- One sheet of the 120 mm long stator of a three-phase stepper motor: 7.8 N m, 1.2 degree steps, twelve poles.
- Datum: motor axis, x and y square to the frame.
- Rotor: 48 mm diameter, 50 teeth of 1.2 mm, running with 0.1 mm radial gap.
- Each pole carries 52 turns of 0.65 mm wire over 0.25 mm film, laid by a 2 mm needle from the bore.
- Four M4 screws run through at (38.5, -24) and its quarter turns; a 3 mm spring pin enters at (38.5, -18).
- Outline within 86 mm square. Keep 6 mm radius free round (±34.8, ±34.8) for mounting screws.
- The field alternates at up to 833 Hz. Sheets must hold together before winding.
- 2.39 million a year.

At 2.39 million sheets a year this is progressive-die work, in 0.5 mm insulated electrical steel that confines eddy currents to each sheet.

The bore is 48.2 mm. Poles 30 degrees apart stand 4 1/6 rotor pitches from each other, which gives the 1.2 degree shift. They carry four teeth at 6.9 degrees and three at 7.2 in turn. The 6.9 degree teeth do not all meet rotor teeth at once, which softens the detent. The slots open 4 mm at the bore, so the needle passes even with film on both sides.

Poles are 5.5 mm wide. Each passes half its flux either way, so the back iron needs 2.75 mm; it has about 4.7 mm behind the slots at the middle of each side.

The outline is 85 mm, with corners cut back to 28.5 mm from the axis for the mounting screws. Four half-sheared pegs, 2.5 mm across and 0.25 mm high, lock each sheet to the next in ears that have no screw.

The part in FreeCAD (millimetres):

```python
"""Stator lamination."""

import math
import FreeCAD as App
import Part
from FreeCAD import Vector

FRAME = 85
HALF = FRAME / 2
RELIEF, EAR_R, ROOT_R = 28.5, 4, 5  # the corner reliefs that let a key reach the mounting screws
TIE_AT = (38.5, -24)
TIE_HOLE = 4.5
EARTH_PIN_AT = (38.5, -18)
SPRING_PIN_D = 3
STATOR_SHEET = 0.5
BORE = 48.2
POLES, FIRST_POLE = 12, 105
POLE_PITCH = 360 / POLES
POLE_TEETH = ((4, 6.9), (3, 7.2))  # count and pitch in degrees
POLE_WIDTH, SHOE, YOKE, SLOT_R, SHOE_R = 5.5, 27, 36.5, 0.5, 0.25  # shoe and yoke are measured along the pole
TOOTH, TOOTH_DEPTH = 1.2, 1.2
GROOVE_AT, GROOVE_DEPTH, GROOVE_R = 17, 0.5, 4
STATOR_DIMPLE_AT, DIMPLE_D, DIMPLE_HEIGHT = (38, 23), 2.5, 0.25  # interlocks
QUARTERS = (0, 90, 180, 270)
ORIGIN, UP = Vector(0, 0, 0), Vector(0, 0, 1)


def turned(point, degrees):
    """A point turned about the axis; a corner radius behind its x and y is kept."""
    c, s = math.cos(math.radians(degrees)), math.sin(math.radians(degrees))
    return (point[0] * c - point[1] * s, point[0] * s + point[1] * c, *point[2:])


def polar(radius, degrees):
    return turned((radius, 0), degrees)


def outline(corners):
    """A face through corners (x, y) or (x, y, radius)."""
    points = [Vector(c[0], c[1], 0) for c in corners]
    bends = []
    for i, corner in enumerate(corners):
        point = points[i]
        if len(corner) == 2:
            bends.append((point,))
            continue
        radius = corner[2]
        back = (points[i - 1] - point).normalize()
        ahead = (points[(i + 1) % len(points)] - point).normalize()
        half_angle = back.getAngle(ahead) / 2
        reach = radius / math.tan(half_angle)
        middle = point + (back + ahead).normalize() * (radius / math.sin(half_angle) - radius)
        bends.append((point + back * reach, middle, point + ahead * reach))
    edges = []
    for i, bend in enumerate(bends):
        edges.append(Part.makeLine(bends[i - 1][-1], bend[0]))
        if len(bend) == 3:
            edges.append(Part.Arc(*bend).toShape())
    return Part.Face(Part.Wire(edges))


def lean(height, degrees):
    return height * math.tan(math.radians(degrees))


TIES = [turned(TIE_AT, a) for a in QUARTERS]
STATOR_DIMPLES = [turned(STATOR_DIMPLE_AT, a) for a in QUARTERS]
POLE_ANGLES = [FIRST_POLE + k * POLE_PITCH for k in range(POLES)]
BODY_CORNERS = [turned(c, a) for a in QUARTERS for c in ((HALF, RELIEF, EAR_R), (RELIEF, RELIEF, ROOT_R), (RELIEF, HALF, EAR_R))]


def shoe_angle(pole):
    """From the middle of a pole to the flank of its shoe."""
    teeth, pitch = POLE_TEETH[pole % 2]
    return (teeth - 1) * pitch / 2 + math.degrees(TOOTH / BORE)


def slot_corners(k):
    """The winding slot behind pole k, open into the bore."""
    sides = []
    for pole, way in ((k, 1), (k + 1, -1)):
        tip = way * shoe_angle(pole)
        side = [polar(BORE / 2 - 1, tip), (SHOE, lean(SHOE, tip), SHOE_R), (SHOE, way * POLE_WIDTH / 2, SLOT_R), (YOKE, way * POLE_WIDTH / 2, SLOT_R)]
        sides.append([turned(c, FIRST_POLE + pole * POLE_PITCH) for c in side])
    vertex = (*polar(YOKE / math.cos(math.radians(POLE_PITCH / 2)), FIRST_POLE + (k + 0.5) * POLE_PITCH), SLOT_R)
    return [*sides[0], vertex, *sides[1][::-1]]


def stator_gaps():
    """The gaps between the teeth of all poles: angle and width."""
    for k, angle in enumerate(POLE_ANGLES):
        teeth, pitch = POLE_TEETH[k % 2]
        for n in range(teeth - 1):
            yield angle + (n - (teeth - 2) / 2) * pitch, math.radians(pitch) * BORE / 2 - TOOTH


def gap_face(angle, width):
    """A gap between two teeth, open into the bore and round at its root."""
    r = width / 2
    inner, root = BORE / 2 - 1, BORE / 2 + TOOTH_DEPTH - r
    sides = Part.makePolygon([Vector(root, r, 0), Vector(inner, r, 0), Vector(inner, -r, 0), Vector(root, -r, 0)])
    arc = Part.Arc(Vector(root, -r, 0), Vector(root + r, 0, 0), Vector(root, r, 0)).toShape()
    return Part.Face(Part.Wire(sides.Edges + [arc])).rotated(ORIGIN, UP, angle)


def cylinders(diameter, height, points, z=0):
    return [Part.makeCylinder(diameter / 2, height, Vector(x, y, z)) for x, y in points]


thickness = STATOR_SHEET
dimples = STATOR_DIMPLES

cuts = []
for side in (-1, 1):
    groove = Part.makeCylinder(GROOVE_R, thickness, Vector(HALF + GROOVE_R - GROOVE_DEPTH, side * GROOVE_AT, 0))
    cuts += [groove.rotated(ORIGIN, UP, a) for a in QUARTERS]
cuts += cylinders(TIE_HOLE, thickness, TIES)
cuts += cylinders(SPRING_PIN_D, thickness, [EARTH_PIN_AT])
cuts += cylinders(BORE, thickness, [(0, 0)])
cuts += [outline(slot_corners(k)).extrude(UP * thickness) for k in range(POLES)]
cuts += [gap_face(angle, width).extrude(UP * thickness) for angle, width in stator_gaps()]
cuts += cylinders(DIMPLE_D, DIMPLE_HEIGHT, dimples)

sheet = outline(BODY_CORNERS).extrude(UP * thickness).cut(cuts)
sheet = sheet.fuse(cylinders(DIMPLE_D, DIMPLE_HEIGHT, dimples, thickness))

result = sheet.removeSplitter()
Part.show(result)
```
